- Job: tie the tops of two brick walls of a toy car's gear tower. Two plates lie side by side.
- Grid: 8 mm stud pitch, one plate high (3.2 mm), 2 x 8 studs, with studs on top.
- Datum: centre of the plate. Below it, in one row 4 mm off the centre line, are studs at -28, -20, 12, 20 and 28 mm along the length. They are 4.87 mm across and 1.6 mm high. Between -16 and 8 mm nothing supports it.
- In other models a 4.7 mm cross axle must pass upright through each of the seven points midway between four studs.
- Load: 50 N from a child's hand, anywhere on top.
- Dry indoor use; built and taken apart by hand.
- 40,000 a year.

The plate must grip studs and still let an axle through between them. It is moulded in ABS, in a plain two-plate tool.

A normal tube under a plate is 6.5 mm across. A 4.9 mm hole through it would leave a 0.8 mm wall all round. I make each tube 7.4 mm across and scallop it only where the four studs stand. The wall is thin just at those lines, and the grip there stays 0.035 mm a side. The holes taper from 4.9 mm at the top to 4.8 mm, so the core draws.

The top is 1.2 mm thick and the side walls 1.5 mm. A 50 N press midway over the 24 mm gap gives 300 N mm. On a section of about 7 mm³ that is some 40 MPa, about ABS's yield, if the ends turn freely. A press on the half without studs below can also lever the plate off. Both need a test.

The part in CadQuery (millimetres):

```python
"""Roof plate 2x8. A plate with a pin hole through each tube; the tubes are fuller between the studs that they grip."""

import math
import cadquery as cq

COLS, ROWS = 8, 2
PITCH = 8.0
PLATE_H = 3.2
GAP = 0.1  # each face stands this far inside the grid
DRAFT = 0.5
WALL = 1.5
ROOF = 1.2
STUD_D = 4.87  # walls, tubes and bars grip it by 0.035 a side, so these faces need the system's tolerance of 0.01
STUD_H = 1.6
STUD_R = 0.3
DIMPLE_D = 2.4  # cores a solid stud from below
TUBE_D = 6.51
HOLE_D = 4.9
UNIT = PITCH - 2 * GAP  # a gear's hub or a beam is one unit wide
BUSH_D = 7.4
LEAN = math.tan(math.radians(DRAFT))

depth = PLATE_H - ROOF
length, width = COLS * PITCH - 2 * GAP, ROWS * PITCH - 2 * GAP


def grid(plane=cq.Plane.XY()):
    """Stud centres of a piece."""
    return cq.Workplane(plane).rarray(PITCH, PITCH, COLS, ROWS)


def between():
    """Centres of the tubes and holes that lie between the studs."""
    return cq.Workplane("XY").rarray(PITCH, PITCH, COLS - 1, ROWS - 1)


# plate with its studs
studs = grid(cq.Plane(origin=(0, 0, PLATE_H))).circle(STUD_D / 2).extrude(STUD_H)
piece = (
    cq.Workplane("XY")
    .rect(length, width)
    .extrude(PLATE_H, taper=DRAFT)
    .union(studs)
    .faces(">Z")
    .edges()
    .fillet(STUD_R)
)

# The room under a piece, less the tubes that grip the studs below.
tube = cq.Solid.makeCone(TUBE_D / 2, TUBE_D / 2 + depth * LEAN, depth)
room = (
    cq.Workplane("XY")
    .rect(length - 2 * WALL, width - 2 * WALL)
    .extrude(depth, taper=DRAFT)
    .cut(between().eachpoint(lambda loc: tube.moved(loc)))
)
piece = piece.cut(room)

# The core under each solid stud
dimple = cq.Solid.makeCone(
    DIMPLE_D / 2, DIMPLE_D / 2 - GAP, STUD_H + GAP, cq.Vector(0, 0, depth - GAP)
)
piece = piece.cut(grid().eachpoint(lambda loc: dimple.moved(loc)))

# fuller tubes, clear of the studs below
bushes = (
    between()
    .circle(BUSH_D / 2)
    .extrude(depth)
    .cut(grid().circle(UNIT / 2 - WALL).extrude(depth))
)
piece = piece.union(bushes)

# pin holes
hole = cq.Solid.makeCone(HOLE_D / 2 - 2 * PLATE_H * LEAN, HOLE_D / 2, PLATE_H)
result = piece.cut(between().eachpoint(lambda loc: hole.moved(loc)))
```
